The harness passes up the middle of the robot's base joint. This part separates it from the grease round it.

Heights count up from the underside of the base's deck. The deck is 14 thick and has a Ø45 bore. Its underside has four M4 threads on a 62 circle and a recessed O-ring, 50 bore by 2 cord. Above the deck the reducer's bore is Ø48. From 100 to 108 a lip seal for a Ø45 shaft sits in the turret and turns round the part by ±170° at up to 228°/s. The turret's hole above the seal is Ø48.

A plastic liner of 40 outside diameter has to go inside. Under the deck, neighbouring screw heads leave a Ø100 circle free. The part goes in from below, through the seal. It carries only the harness's rubbing and twisting. We need 400 a year.

The liner sets the bore at 40 and the seal sets the outside at 45, which leaves a 2.5 mm wall. Steel does that easily, and C45 can be hardened where the lip runs. I turn it from hollow bar, then harden and grind the seal's track.

The outside is 44.96, so that it slides into the deck's bore. A flange of Ø76 by 5 covers the O-ring, which is 54 across, and gives the four M4 heads a full seat. The screws pull it against the deck and squeeze the ring.

The tube ends 119 above the deck's underside, 11 past the seal. Because it enters against the lip, the last 5 mm taper to Ø41.5, so no sharp edge meets the rubber. The finished tube is blackened against rust.

The part in FreeCAD (millimetres):

```python
"""J1 cable tube. Heights count from the floor under the base; the deck's underside lies at 46."""

import math
import FreeCAD as App
import Part
from FreeCAD import Vector

CLEAR = {3: 3.4, 4: 4.5, 5: 5.5, 6: 6.6, 8: 9, 10: 11, 12: 13.5, 14: 15.5}
PILOT_PLAY = 0.04
LEAD_IN = 0.5
SEAL_ENTRY, SEAL_ENTRY_LENGTH = 3.5, 5  # a shaft that enters against a lip starts so much thinner, on a 20 degree cone (DIN 3760)


def polar(r, angle, at=(0, 0)):
    return at[0] + r * math.cos(math.radians(angle)), at[1] + r * math.sin(math.radians(angle))


def ring(d, count, start=0, at=(0, 0)):
    return [polar(d / 2, start + 360 * k / count, at) for k in range(count)]


J1_TUBE = dict(bore=40, d=45, flange=76, thick=5, top=165)
J1_TUBE_SCREWS = ring(62, 4, 45)
DECK_UNDER = 46


def chamfered(steps, lead_in):
    """The outline in the XZ plane of a closed, counterclockwise run of (diameter, height); each outside corner is chamfered, unless a side next to it is no longer than two lead-ins."""
    points, profile = [Vector(d / 2, 0, h) for d, h in steps], []
    for before, p, after in zip(points[-1:] + points, points, points[1:] + points[:1]):
        outside = (p - before).cross(after - p).y < 0
        if outside and min((p - before).Length, (after - p).Length) > 2 * lead_in:
            profile += [p + (q - p).normalize() * lead_in for q in (before, after)]
        else:
            profile.append(p)
    return profile


J1_TUBE_STEPS = [(J1_TUBE["bore"], DECK_UNDER - J1_TUBE["thick"]), (J1_TUBE["flange"], DECK_UNDER - J1_TUBE["thick"]), (J1_TUBE["flange"], DECK_UNDER),
                 (J1_TUBE["d"] - PILOT_PLAY, DECK_UNDER), (J1_TUBE["d"] - PILOT_PLAY, J1_TUBE["top"] - SEAL_ENTRY_LENGTH), (J1_TUBE["d"] - SEAL_ENTRY, J1_TUBE["top"]), (J1_TUBE["bore"], J1_TUBE["top"])]

profile = chamfered(J1_TUBE_STEPS, LEAD_IN)
piece = Part.Face(Part.makePolygon(profile + profile[:1])).revolve(Vector(0, 0, 0), Vector(0, 0, 1), 360)

# screw holes
holes = [Part.makeCylinder(CLEAR[4] / 2, J1_TUBE["thick"] + 2, Vector(x, y, DECK_UNDER - J1_TUBE["thick"] - 1)) for x, y in J1_TUBE_SCREWS]

result = piece.cut(holes)
Part.show(result)
```
